Design the roof of a small electrical cabinet on an outdoor slab lifter. Depths are from the cabinet's back face, widths from its middle.

- Shell: thin folded steel, 289.6 wide outside and 139 deep. Its side walls stop 1.2 below the roof's underside, which leaves room for the inside radius of a bend. The roof closes its top and is joined to it for good.
- Door: its face is 160 from the back, and its top edge should be sheltered.
- Hinge: a shoulder screw of 5.5 passes down through the roof, 137 right and 151 deep. A stiffening pad will be added beneath.
- The cabinet slides into a frame opening 300.4 wide, whose corners have welds. Stay within 294.
- Rain must not run into the joint with the side walls.
- 60 a year.

Rain decides the joint: the roof has to lap over the side walls from outside. I fold a flange down on the left and right, reaching 12 below the top. Between them the shell's 289.6 fits, and in 1.21 sheet the outside comes to 292.

DC01 folds cleanly on a 1.2 inside radius and welds well to a shell of similar sheet. One laser-cut blank and two bends make the part.

In front of the shell the roof runs on flat for 21 mm, to the door's face, and shelters the door's upper edge. This lip has no flanges, as they would stand beside the door. It is 284 wide, so its sides end 1.5 inside the bends and the flanges fold without tearing. Its front corners are rounded to 2.

The hinge hole is 5.8, which gives the screw's shoulder 0.3 of play. At the back the sheet ends flush with the shell.

The model, in FreeCAD:

```python
"""Cabinet roof. Its top lies at z = 0 and the cabinet's back face at y = 2; depths run from there toward -Y."""

import FreeCAD as App
import Part
from FreeCAD import Vector

SHEET = 1.21
BEND_R = 1.2
BEND_OUT = BEND_R + SHEET
CAB_W = 292
CAB_FRONT = -158
CAB_BACK = 2
LIP_Y, CAP_FLANGE = -137, 12
HINGE_AT = (137, -149)
HINGE_PIN_D = 5.5
HINGE_HOLE = HINGE_PIN_D + 0.3


def bent_block(half_width, top, radius):
    """A block down to the flange ends, with its two long top edges rounded."""
    block = Part.makeBox(2 * half_width, CAB_BACK - LIP_Y, top + CAP_FLANGE,
                         Vector(-half_width, LIP_Y, -CAP_FLANGE))
    edges = [e for e in block.Edges
             if abs(e.CenterOfMass.z - top) < 1e-4
             and abs(abs(e.CenterOfMass.x) - half_width) < 1e-4]
    return block.makeFillet(radius, edges)


ROOF_HOLES = [(HINGE_HOLE, HINGE_AT)]
BEND_RELIEF = 1.5

cap = bent_block(CAB_W / 2, 0, BEND_OUT).cut(bent_block(CAB_W / 2 - SHEET, -SHEET, BEND_R))

lip = CAB_W / 2 - BEND_OUT - BEND_RELIEF
front = Part.makeBox(2 * lip, LIP_Y - CAB_FRONT, SHEET, Vector(-lip, CAB_FRONT, -SHEET))
corners = [e for e in front.Edges
           if abs(e.CenterOfMass.y - CAB_FRONT) < 1e-4
           and abs(abs(e.CenterOfMass.x) - lip) < 1e-4]
cap = cap.fuse(front.makeFillet(2, corners)).removeSplitter()

for d, (x, y) in ROOF_HOLES:
    cap = cap.cut(Part.makeCylinder(d / 2, SHEET + 2, Vector(x, y, -SHEET - 1)))

result = cap
Part.show(result)
```
